This link carries an exoskeleton's hip drive and the adjustable lower thigh. Positions are (sideways, up) in mm from the hip axis, seen from outboard.

- Gear: 72 mm body, seated 15 deep; eight M5 on an 82 circle, the first 22.5° from the top.
- Stops: pairs of pressed 8 mm dowels at 90° and 225° from the top toward the rear, 5.5 either side of the line, 41.8 out.
- Inboard: encoder head, M3 at (±5.5,-42.5); cuff mount, M5 at (±18,-56), (±18,-70).
- Inboard: the lower link's tongue, 35.9 x 12, slides up to -95; M6 at (±9,-249), (±9,-279).
- Outboard: sensor, M3 at (0,-58), (0,-86); drive posts, M3 at (±12,-145), (±12,-198).
- Load from the knee: 90 N m in the link's plane with 50 N m across it.
- One part for both legs, four a year.

The tongue has to slide yet carry bending both ways, so I make the lower part a channel: 50 mm wide and 19 mm thick, with a groove 36 by 12 mm. That leaves 7 mm side walls and a 7 mm web for the M6 screws and the drive posts. It is milled from 6061-T6.

At the hip a 96 mm ring, 15 mm thick, matches the gear's seat and leaves 12 mm round the bore. The ring's thickness continues down to -98, while the groove starts at -92. For those 6 mm the web is only 3 mm, and this is the weakest section. The 50 N m across it gives about 72 MPa and the 90 N m in plane about 21 MPa. I estimate local peaks near 145 MPa against a yield of 240, to be load tested.

For one part to serve both legs, the ring has the stop dowel holes of both, four pairs in all. The cuff mount's screw heads are sunk 5.5 mm from outboard, where the sensor sits.

The part in build123d (millimetres):

```python
"""Upper thigh link."""

import math
from build123d import *

LEFT, RIGHT = 1, -1
SIDES = {LEFT: "left", RIGHT: "right"}
HIP_Z = 860
ROW_PITCH = 15  # step of every length adjustment
LEAD = 0.5  # lead-in chamfer
PRESS = 0.02  # off the reamed hole of a pressed m6 dowel
GEAR_BODY_D = 72
GEAR_PCD = 82
BOLT_START = 22.5
READ_HEAD_SCREWS = [(-5.5, 42.5), (5.5, 42.5)]
READ_HEAD_ANGLE = {"hip": 180, "knee": -45}
STOP_LUG_R = 41.8
STOP_LUG_ANGLES = {"hip": (90, -135), "knee": (180, 0)}  # each between two gear screws
STOP_PIN_D = 8
STOP_PINS = [(-5.5, STOP_LUG_R), (5.5, STOP_LUG_R)]
RING_D, RING_T, BLEND_R = 96, 15, 20
CHANNEL_W = 50
GROOVE_W = 36
THIGH_T = 19
THIGH_STEP = 98
THIGH_END = 288
THIGH_GROOVE_END = 92
THIGH_TONGUE_T = 12  # the calf cuff lies inboard, so the knee also twists the tongue and bends it across its thickness
THIGH_SCREWS = [(x, -279 + 2 * ROW_PITCH * k) for x in (-9, 9) for k in range(2)]  # below the drives, where a key reaches them
IMU_HOLES = (-14, 14)
THIGH_IMU_Y = -72
CELL_HOLES = (15, 106)
CELL_Z = 744
MOUNT_SINK = 5.5
MOUNT_TAPS = [(y, z) for y in (-18, 18) for z in (-7, 7)]
DRIVE_Z = 670
CARRIER_POSTS = [(x, y) for x in (-12, 12) for y in (-8, 45)]
PITCH = {3: 0.5, 4: 0.7, 5: 0.8, 6: 1, 8: 1.25}
CLEAR = {3: 3.4, 4: 4.5, 5: 5.5, 6: 6.6, 8: 9}
ABOVE = (Align.CENTER, Align.CENTER, Align.MIN)


def polar(r, angle):
    """A point on a joint, by its angle from the top."""
    return r * math.sin(math.radians(angle)), r * math.cos(math.radians(angle))


def circle_of(pcd, count, start=0):
    return [polar(pcd / 2, start + 360 * k / count) for k in range(count)]


def swung(points, angle):
    """Points drawn at the top of a joint, swung round by that angle."""
    c, s = math.cos(math.radians(angle)), math.sin(math.radians(angle))
    return [(x * c + y * s, y * c - x * s) for x, y in points]


def shifted(points, by):
    return [(x + by[0], y + by[1]) for x, y in points]


GEAR_BOLTS = circle_of(GEAR_PCD, 8, BOLT_START)
MOUNT_SCREWS = shifted(MOUNT_TAPS, (0, CELL_Z + CELL_HOLES[1] / 2 - HIP_Z))


def for_both_legs(points, *angles):
    """A thigh link serves either leg, so it has the holes of both."""
    return [p for angle in sorted({side * a % 360 for side in SIDES for a in angles}) for p in swung(points, angle)]


def revolved(profile, points=((0, 0),), plane=Plane.XY, mode=Mode.ADD):
    """Adds or cuts a (radius, level) profile round each point."""
    face = Face(Wire.make_polygon([(r, 0, z) for r, z in profile]))
    with Locations(plane), Locations(*points):
        add(Solid.revolve(face, 360, Axis.Z), mode=mode)


def rod(d, z0, z1, points=((0, 0),), plane=Plane.XY, mode=Mode.ADD):
    with Locations(plane.offset(min(z0, z1))), Locations(*points):
        Cylinder(d / 2, abs(z1 - z0), align=ABOVE, mode=mode)


def drill(d, z0, z1, points=((0, 0),), plane=Plane.XY):
    rod(d, z0, z1, points, plane, Mode.SUBTRACT)


def tap(d, z0, z1, points, plane=Plane.XY):
    """A blind thread from its mouth z0 to z1, and the tap drill's hole beyond it."""
    drill(d, z0, z1, points, plane)
    drill(d - PITCH[d], z1, z1 + math.copysign(2.5 * PITCH[d], z1 - z0), points, plane)


def countersink(d, top_d, z, way, points=((0, 0),), plane=Plane.XY, clear=0.5):
    """A 90 degree cone on a hole of d whose mouth is at z; way is +1 or -1, into the piece."""
    revolved([(0, z - way * clear), (top_d / 2, z - way * clear), (top_d / 2, z), (d / 2, z + way * (top_d - d) / 2), (0, z + way * (top_d - d) / 2)],
             points, plane, Mode.SUBTRACT)


def seat(d, z0, z1, points=((0, 0),)):
    """A through hole that fits, with a lead-in at both ends."""
    drill(d, z0, z1, points)
    countersink(d, d + 2 * LEAD, z0, 1, points)
    countersink(d, d + 2 * LEAD, z1, -1, points)


def blend(shape, radius):
    """Rounds the corners where a link's arms meet its ring."""
    fillet([v for v in shape.vertices() if abs(math.hypot(v.X, v.Y) - RING_D / 2) < 0.01 and abs(v.Y) > 0.01], radius)


def gear_seat(joint):
    """Bore, bolt circle, stop holes and read head threads of a thigh ring."""
    seat(GEAR_BODY_D, 0, RING_T)
    drill(CLEAR[5], 0, RING_T, GEAR_BOLTS)
    seat(STOP_PIN_D - PRESS, 0, RING_T, for_both_legs(STOP_PINS, *STOP_LUG_ANGLES[joint]))
    tap(3, 0, 7.5, for_both_legs(READ_HEAD_SCREWS, READ_HEAD_ANGLE[joint]))


with BuildPart() as link:
    with BuildSketch() as shape:
        Circle(RING_D / 2)
        Rectangle(CHANNEL_W, THIGH_END, align=(Align.CENTER, Align.MAX))
        blend(shape, BLEND_R)
        fillet(shape.vertices().group_by(Axis.Y)[0], 3)
    extrude(amount=THIGH_T)
    with Locations((0, -THIGH_STEP, RING_T)):
        Box(2 * RING_D, 2 * RING_D, THIGH_T, align=(Align.CENTER, Align.MIN, Align.MIN), mode=Mode.SUBTRACT)
    with BuildSketch():  # the lower link slides in this groove
        with Locations((0, -THIGH_GROOVE_END)):
            RectangleRounded(GROOVE_W, THIGH_END, 7, align=(Align.CENTER, Align.MAX))
    extrude(amount=THIGH_TONGUE_T, mode=Mode.SUBTRACT)
    gear_seat("hip")
    drill(CLEAR[6], 0, THIGH_T, THIGH_SCREWS)
    drill(CLEAR[5], 0, RING_T, MOUNT_SCREWS)
    drill(9.5, RING_T - MOUNT_SINK, RING_T, MOUNT_SCREWS)
    tap(3, RING_T, RING_T - 6.5, [(0, THIGH_IMU_Y + y) for y in IMU_HOLES])
    drill(3, THIGH_TONGUE_T, THIGH_T, shifted(CARRIER_POSTS, (0, DRIVE_Z - HIP_Z)))

result = link.part
```
